A servomotor's fixed core is a stack of 130 identical sheets, 65 mm long. Design the sheet. All sizes are from the shaft's axis.

- Housing: aluminium, bore 125, shrunk on hot over retaining compound; it must grip the core and carry its heat. A 3 mm pin reaches 1.2 inward from the bore to set the angle.
- Rotor: 73.8 across, six poles of about 1.5 mWb each, 3,500 rpm rated, 4,200 at most.
- Winding: nine coils, each spanning three of 18 equal slots. A slot takes 108 wires of 0.87 over the enamel, drawn in from the bore, plus an insulating liner.
- Peak torque 40 N m.
- 390,000 sheets a year.

The field alternates at 3,500 / 60 x 3 = 175 Hz, so the sheet is electrical steel M400-50A, 0.5 thick. At 390,000 a year a progressive die pays. The strip carries bonding varnish, which joins the stack without welds that would short the sheets.

- The bore is 75, for a gap of 0.6. The outside is 125.1, which makes the housing 0.1 tight when cold. Aluminium grows more than steel: with both 70 K warmer, the bore gains 125 x 70 x 0.0000114 = 0.1 on the core, and the shrink fit is spent. The retaining compound then holds the core and fills the joint for the heat: 40 N m is 640 N at the bore, or 0.03 MPa over its 25,500 mm².
- The teeth have parallel sides 6.8 apart, so the field is even along them, at about 1.4 T. The ring behind the slots is 9 wide and carries half a pole: 0.00075 / (0.009 x 0.065) = 1.3 T.
- Each slot has about 135 mm². The wires take 108 x 0.59 = 64, just under half, which leaves room for the liner and for drawing them in.
- The mouth is 2.5 wide, so the wires pass it. The slot's outer corners have R2, to spare the liner.
- A notch 3.1 wide slides along the pin.

CAD program (build123d, mm):

```python
"""Stator lamination."""

from functools import cache
from math import cos, radians, tan
from build123d import *

STATOR_BORE = 125
SHEET_T = 0.5
STATOR_D, STATOR_ID = STATOR_BORE + 0.1, 75  # the housing is shrunk on
SLOTS, SLOT_IN, SLOT_OUT, SLOT_MOUTH, SLOT_R, TOOTH = 18, 39, 53.5, 2.5, 2, 6.8
SLOT_ANGLE = 360 / SLOTS
NOTCH_W, NOTCH_DEPTH = 3.1, 1.6


def slope(angle):
    return tan(radians(angle))


def outline(corners, plane=Plane.XY):
    """A face through corners (x, y), or (x, y, radius) where they are rounded."""
    with BuildSketch(plane) as sketch:
        with BuildLine():
            Polyline([c[:2] for c in corners], close=True)
        make_face()
        for x, y, radius in (c for c in corners if len(c) == 3):
            fillet(sketch.vertices().sort_by_distance((x, y, 0))[0], radius)
    face = sketch.sketch.face()
    return face if face.normal_at().dot(plane.z_dir) > 0 else -face


def slot_side(r, inset=0):
    """Half the width of a stator slot at that radius; the teeth are parallel."""
    return r * slope(SLOT_ANGLE / 2) - (TOOTH / 2 + inset) / cos(radians(SLOT_ANGLE / 2))


def slot_corners(start, inset=0):
    """Sides and bottom of the slot on +x, from the radius start."""
    end = SLOT_OUT - inset
    a, b = slot_side(start, inset), slot_side(end, inset)
    return [(start, -a), (end, -b, SLOT_R - inset), (end, b, SLOT_R - inset), (start, a)]


SLOT_PUNCH = [(STATOR_ID / 2 - 1, -SLOT_MOUTH / 2), (SLOT_IN, -SLOT_MOUTH / 2), *slot_corners(SLOT_IN),
              (SLOT_IN, SLOT_MOUTH / 2), (STATOR_ID / 2 - 1, SLOT_MOUTH / 2)]


@cache
def stator_lamination_sketch():
    with BuildSketch() as sketch:
        Circle(STATOR_D / 2)
        Circle(STATOR_ID / 2, mode=Mode.SUBTRACT)
        with PolarLocations(0, SLOTS):
            add(outline(SLOT_PUNCH), mode=Mode.SUBTRACT)
        with Locations((0, STATOR_BORE / 2)):
            RectangleRounded(NOTCH_W, 2 * NOTCH_DEPTH, 0.3, mode=Mode.SUBTRACT)
    return sketch.sketch


with BuildPart() as lamination:
    extrude(stator_lamination_sketch(), amount=SHEET_T)

result = lamination.part
```
